- Needed: 2,000 a year, to close the back of a hose-proof mains lamp and carry its supply parts.
- Datum: lamp axis, y up, x as seen from the lamp's front.
- Seats on a gasket on a 98 mm tube. Three M3 screws at 44 mm radius, at 30°, 150° and 270°. The tube's flat rails are 103 mm across at y = 0, and bracket cheeks 103 mm apart must pass the plate.
- Inside, keep within 44 mm radius and clear of 11 mm wide bosses at the screws, and of ribs beyond x = ±35 between y = -6 and 6.
- Carries a converter of 52 × 30 × 24 mm, 70 g, with M3 fixings 63 mm apart on its long centre line.
- Carries an M16 cord gland with a 19 mm hexagon locknut, which takes any pull on the cord.
- Carries the M4 main earth point, next to the gland.

Three things must share one disc inside the bosses. The converter goes 12 mm above the axis, where its fixings clear both the side ribs and the upper bosses. Its lower edge is then at y = -3. The gland sits below at (-20, -24), and its locknut's corners stay about 10 mm under the converter and 42 mm from the axis. The earth point mirrors it at (20, -24), a short run from the cord.

The plate is 2 mm 5052-H32 aluminium, laser cut and anodised with the earth point masked. The gland hole is 16.3 mm. Converter and earth use self-clinching studs in drilled 3 and 4 mm holes; pressed and sealed in, they need no loose screw through the wall. The outline is a 100 mm disc with ears over the rail ends, 102 mm across, so it passes the cheeks with 0.5 mm a side. The three screw holes are 3.4 mm.

The part in CadQuery (millimetres):

```python
"""Rear plate."""

from math import cos, radians, sin
import cadquery as cq

RAIL_W = 8
RAIL_FOOT = 11
RAIL_H = 3
EAR_SPAN = 102  # the ears clear the cheeks
PORT_R, PORT_START = 44, 30
CAP_D = 100
PLATE = 2
CLEAR_M3 = 3.4
SUPPLY_Y = 12
SUPPLY_HOLES = 63
GLAND_AT, EARTH_AT = (-20, -24), (20, -24)
GLAND_HOLE = 16.3
PORTS = [(PORT_R * cos(radians(a)), PORT_R * sin(radians(a))) for a in range(PORT_START, 360, 120)]
STUDS = [(x, SUPPLY_Y) for x in (SUPPLY_HOLES / 2, -SUPPLY_HOLES / 2)]


def railed_disc(d, span, thickness):
    """A disc with a flat rail on each side."""
    tip, foot = span / 2, span / 2 - RAIL_H
    rails = (
        cq.Workplane("XY")
        .polyline([
            (tip, -RAIL_W / 2), (tip, RAIL_W / 2), (foot, RAIL_FOOT / 2), (-foot, RAIL_FOOT / 2),
            (-tip, RAIL_W / 2), (-tip, -RAIL_W / 2), (-foot, -RAIL_FOOT / 2), (foot, -RAIL_FOOT / 2),
        ])
        .close()
        .extrude(thickness)
    )
    return cq.Workplane("XY").circle(d / 2).extrude(thickness).union(rails).edges("|Z").fillet(0.6)


def cap():
    """The plate's outline and its three screw holes."""
    return (
        railed_disc(CAP_D, EAR_SPAN, PLATE)
        .faces(">Z").workplane(origin=(0, 0, 0))
        .pushPoints(PORTS).hole(CLEAR_M3)
    )


result = (
    cap()
    .faces(">Z").workplane(origin=(0, 0, 0))
    .pushPoints([GLAND_AT]).hole(GLAND_HOLE)
    .pushPoints(STUDS).hole(3)
    .pushPoints([EARTH_AT]).hole(4)
)
```
